- Here paint and hardener meet, just before a static mixer on a painting robot's forearm. Once mixed, the paint sets hard, so it must be flushed out and may not stand in corners or threads.
- Two check valves feed it side by side: M10 × 1, bodies 13 mm across flats, O-ring on the nose 12 mm deep.
- The mixer leaves on the opposite side: M20 × 1.5, 24 mm across flats, O-ring on the nose 18 mm deep.
- A solvent valve, with the same stub as the check valves, comes from a third side.
- The block sits on a flat 6 mm aluminium plate that can be tapped M5 anywhere. The valves' and mixer's axes run parallel to the plate.
- Up to 15 bar; solvents and catalysed paint.
- 100 a year.

Solvent and catalysed paint call for stainless steel 304. The block is milled from bar, 56 × 64 × 32 mm, and all its passages are straight 5 mm drillings.

The valve and mixer ports end in flat floors, 12 and 18 mm deep. The O-rings seal there, ahead of the threads, so no paint reaches a thread.

A cross bore joins the two inlets, 9.5 mm either side of the outlet. The solvent valve sits at its open end, so solvent sweeps past the meeting point and out through the mixer. The short leg beyond the outlet sees one component only, which does not set by itself.

The axes lie 16 mm above the plate, so the mixer's hexagon, 13.9 mm to its corners, can turn. The inlets are 19 mm apart for the valves' 13 mm hexagons. Two M5 screws with sunk heads pass beside the mixer's port.

CAD program (CadQuery, mm):

```python
"""Mixer block."""

import math
import cadquery as cq

MIXER_SIZE = (56, 64, 32)
MIXER_SCREWS = [(12, -24), (12, 24)]
CLEARANCE, COUNTERBORE, SUNK = 5.5, 9.5, 7
MIXER_INLETS = [cq.Plane((-28, y, 16), (0, 1, 0), (-1, 0, 0)) for y in (9.5, -9.5)]
MIXER_OUTLET = cq.Plane((28, 0, 16), (0, 1, 0), (1, 0, 0))
MIXER_FLUSH = cq.Plane((-8, -MIXER_SIZE[1] / 2, 16), (-1, 0, 0), (0, -1, 0))
MIXER_BORE, VALVE_FLOOR, MIXER_FLOOR = 5, 12, 18


def port(mouth, d, pitch, thread, floor, depth):
    """A threaded port with a flat floor, and the drilled bore that goes on from it, down the -z of `mouth`."""
    r, core, bore = d / 2, (d - pitch) / 2, MIXER_BORE / 2
    tip = depth + bore * math.tan(math.radians(31))
    tool = (
        cq.Workplane("XZ")
        .polyline([
            (0, 0), (r, 0), (r, -thread), (core, -thread), (core, -floor),
            (bore, -floor), (bore, -depth), (0, -tip),
        ])
        .close()
        .revolve(360, (0, 0, 0), (0, 1, 0))
    )
    return cq.Workplane(obj=tool.val().moved(cq.Location(mouth)))


result = (
    cq.Workplane("XY")
    .box(*MIXER_SIZE, centered=(True, True, False))
    .edges("|Z")
    .fillet(3)
)

result = (
    result.cut(port(MIXER_FLUSH, 10, 1, 10, VALVE_FLOOR,
                    MIXER_INLETS[0].origin.y - MIXER_FLUSH.origin.y + 0.5))
    .cut(port(MIXER_OUTLET, 20, 1.5, 15, MIXER_FLOOR,
              MIXER_OUTLET.origin.x - MIXER_FLUSH.origin.x + 0.5))
)
for inlet in MIXER_INLETS:
    result = result.cut(port(inlet, 10, 1, 10, VALVE_FLOOR,
                             MIXER_FLUSH.origin.x - inlet.origin.x + 0.5))

result = (
    result.faces(">Z")
    .workplane(origin=(0, 0, MIXER_SIZE[2]))
    .pushPoints(MIXER_SCREWS)
    .cboreHole(CLEARANCE, COUNTERBORE, SUNK)
)
```
